A side-looking radar hangs under a drone helicopter in a plastic pod. The pod's wall is too soft to carry it, so the lid takes the load from radar to hangers.

- Datum: centre of the pod's hatch, x toward the tail, y to the side.
- Pod: flat top with a hatch of 660 x 210 mm; M5 nuts beside it at x = ±110 and ±330, y = ±127.
- Hangers: four clevises on top, at x = -254 and 206, y = ±130. Each has two M5 threads, 20 mm ahead of and behind its middle, screwed from below. The pod's top has a 12 mm hole for each of these screws' heads.
- Radar: hangs below on four M8 screws at (±200, ±60). Its 18 mm plug comes up at (0, 40).
- Load: 690 N down, which covers radar and pod at 3 g.
- Outdoors in rain and salt; 24 a year.

Radar, pod and hangers all meet the lid on flat faces, so it is a plain plate of 5052-H32, cut by laser and painted against salt.

It measures 740 x 290 mm, so it laps the hatch by 40 mm all round. That gives a rim for sealant and for the eight 5.5 mm screw holes that carry the pod. Corners are rounded at 24 mm.

The thickness follows from bending between the radar's screws and the hangers, 70 mm further out. Each M8 screw takes 690 / 4 = 172 N, which makes 12 N m. If 150 mm of plate width works with it, 3 mm gives 12,000 / 225 = 53 MPa, against about 190 MPa at yield.

Eight more 5.5 mm holes hold the clevises, and four 9 mm holes the radar. The radar's load thus goes through metal only. A 22 mm hole lets the plug through with 2 mm of room round it, which must be sealed against rain.

The model, in OpenSCAD:

```openscad
// Pod lid.

$fn = 96;

// ISO 273, medium
CLEAR_5 = 5.5;
CLEAR_8 = 9;
MAST_LEAN = 3.5;
POD_AT = [60, 0, 320];
POD_SIZE = [900, 430, 320];
POD_LID = [740, 290];
POD_LID_T = 3;
POD_LID_R = 24;
POD_SCREW_X = [-330, -110, 110, 330];
POD_SCREW_Y = 127;
HANGER_X = [-205, 255];
HANGER_Y = 130;
CLEVIS_EYE = 19;
CLEVIS_SCREW_X = 20;
RADAR_SCREWS = [200, 60];
RADAR_PLUG_Y = 40;
RADAR_PLUG_R = 11;

POD_TOP = POD_SIZE[2] / 2;
EYE_SHIFT = (POD_TOP + POD_LID_T + CLEVIS_EYE) * tan(MAST_LEAN);
CLEVIS_X = [for (x = HANGER_X) (x - POD_AT[0]) / cos(MAST_LEAN) + EYE_SHIFT];

// A rectangle about the origin, with its corners rounded.
module rounded_rectangle(size, radius) {
    offset(r = radius)
        square([size[0] - 2 * radius, size[1] - 2 * radius], center = true);
}

linear_extrude(height = POD_LID_T)
    difference() {
        rounded_rectangle(POD_LID, POD_LID_R);

        // Pod screws
        for (x = POD_SCREW_X, side = [-1, 1])
            translate([x, side * POD_SCREW_Y])
                circle(d = CLEAR_5);

        // Clevis screws
        for (x = CLEVIS_X, side = [-1, 1], dx = [-CLEVIS_SCREW_X, CLEVIS_SCREW_X])
            translate([x + dx, side * HANGER_Y])
                circle(d = CLEAR_5);

        // Radar screws
        for (i = [-1, 1], j = [-1, 1])
            translate([i * RADAR_SCREWS[0], j * RADAR_SCREWS[1]])
                circle(d = CLEAR_8);

        // Radar plug
        translate([0, RADAR_PLUG_Y])
            circle(r = RADAR_PLUG_R);
    }
```
